When a cable elbow is taken off, the crew parks it on an insulated standoff bushing. We need the holder on the cabinet's wall that receives this bushing, 18,000 a year.

Datum: the bushing's axis where it meets the wall. The bushing has a neck 35.92 mm in diameter and 2.66 mm long and, behind it, a round foot 56 mm in diameter and 4 mm thick. It is lowered in from above with a hook stick, often in the dark, and must come to rest on the axis with its shoulder 22 mm off the wall. An eye bolt, 10 mm thick and 43 mm above the axis, is then screwed against the wall and draws the foot forward against your part. The way from the bolt to the wall has to stay open.

The flat strip of wall is 77 mm wide at the narrowest place. Allow an outward jerk of 890 N from the hook stick. The bushing is earthed through the holder, in a damp cable bay.

A channel standing on its two edges gives the bushing's foot a space behind a slotted face. It is 68 mm wide, to fit the 77 mm strip, 100 mm tall, and its face is 21.34 mm off the wall. Inside it is 64 mm wide, so the 56 mm foot passes with 4 mm on each side.

The slot is 37 mm wide and open at the top, and its round end seats the neck. Over the top 20 mm it widens to 53 mm, so that a bushing on a long stick finds its way in. The same opening lets the eye bolt through to the wall.

In a 36 mm slot the bushing jams on its way down: the neck has only 0.08 mm of play, which the paint on the edges takes up. 2.66 mm sheet jams it too, because it is as thick as the neck is long and leaves no play between foot and shoulder. The 37 mm slot gives the neck 1.08 mm, and its bottom is 18 mm below the axis, so the neck comes to rest on the axis. The sheet is 2 mm thick, which leaves 0.66 mm between foot and shoulder. Its back is 19.34 mm off the wall, and the foot drawn against it holds the shoulder at 22 mm.

Under a jerk the foot bears on about 9.5 mm of metal on each side of the slot, close to the channel's sides, so 2 mm sheet is enough: 445 N a side, 10 mm from the middle of the channel's side, bend a 40 mm length of the face at about 170 MPa, and 304 yields at about 205.

It is 304 stainless because the face that earths the bushing is left bare; the rest is painted with the cabinet after welding. The volume pays for a progressive die.

The model, in build123d:

```python
"""Parking stand. A stand-off bushing slides into its slot, to park an elbow that is taken off.
The origin is the stand's middle on the wall, 7 above the bushing's axis; y points up, and z away from the wall."""

import math
from build123d import *

T = 3.04
STAND_T = 2  # the bushing's neck is 2.66 long, so it has play
STAND_W, STAND_TALL, STAND_OUT, STAND_SLOT = 68, 100, 21.34, 37
STAND_SEAT, STAND_LEAD_IN = -6.5, (8, 20)  # the middle of the slot's round end, from the stand's middle


def polar(radius, angle, about=(0, 0)):
    return about[0] + radius * math.cos(math.radians(angle)), about[1] + radius * math.sin(math.radians(angle))


def heading(a, b):
    return math.degrees(math.atan2(b[1] - a[1], b[0] - a[0]))


def outline(points):
    """A closed sketch through (u, v) or (u, v, corner radius)."""
    corners = []
    for k, p in enumerate(points):
        here, radius = Vector(*p[:2]), p[2] if len(p) > 2 else 0
        a, b = ((Vector(*q[:2]) - here).normalized() for q in (points[k - 1], points[(k + 1) % len(points)]))
        half = math.radians(a.get_angle(b)) / 2
        run = radius / math.tan(half)
        corners.append((here + a * run, here + (a + b).normalized() * (radius / math.sin(half) - radius), here + b * run) if radius else (here,))
    edges = []
    for this, following in zip(corners, corners[1:] + corners[:1]):
        if len(this) == 3:
            edges.append(Edge.make_three_point_arc(*this))
        if (following[0] - this[-1]).length > 1e-6:
            edges.append(Edge.make_line(this[-1], following[0]))
    return Face(Wire(edges))


def symmetric(points):
    """The points of a right half, after their mirror images."""
    return [(-u, *rest) for u, *rest in reversed(points)] + points


def bent(points, thick=T, radius=None):
    """The section of a folded sheet: one face runs through the points, and the metal lies to its left. A third number is that bend's inside radius."""
    ways = [heading(a, b) for a, b in zip(points, points[1:])]
    near, far = [], []
    for p, before, after in zip(points, ways[:1] + ways, ways + ways[-1:]):
        turn = (after - before + 180) % 360 - 180
        inside = p[2] if len(p) > 2 else radius or thick
        radii = (0, 0) if abs(turn) < 1e-6 else (inside + thick, inside) if turn > 0 else (inside, inside + thick)
        near.append((*p[:2], radii[0]))
        far.append((*polar(thick / math.cos(math.radians(turn / 2)), before + turn / 2 + 90, p), radii[1]))
    return outline(near + far[::-1])


def channel(wide, deep, thick=T):
    """A U with its back on v = 0, open toward +v, or toward -v if deep is negative."""
    side = math.copysign(wide / 2, deep)
    return bent([(-side, deep), (-side, 0), (side, 0), (side, deep)], thick)


CUT = Mode.SUBTRACT


def extruded(plane, way, sketch, start, end, mode):
    faces = [Pos(Vector(way) * start) * plane.location * face for face in (sketch if isinstance(sketch, list) else [sketch])]
    extrude(faces, amount=end - start, dir=way, mode=mode)


def along_y(sketch, start, end, mode=Mode.ADD):
    """Extrudes a sketch drawn in (x, z)."""
    extruded(Plane.XZ, (0, 1, 0), sketch, start, end, mode)


def along_z(sketch, start, end, mode=Mode.ADD):
    """Extrudes a sketch drawn in (x, y)."""
    extruded(Plane.XY, (0, 0, 1), sketch, start, end, mode)


half, top, (flare, lead) = STAND_SLOT / 2, STAND_TALL / 2, STAND_LEAD_IN
with BuildPart() as stand:
    along_y(Pos(0, STAND_OUT) * channel(STAND_W, -STAND_OUT, STAND_T), -top, top)
    along_z(outline(symmetric([(half, STAND_SEAT - half, half), (half, top - lead), (half + flare, top)])), STAND_OUT - T, STAND_OUT, CUT)

result = stand.part
```
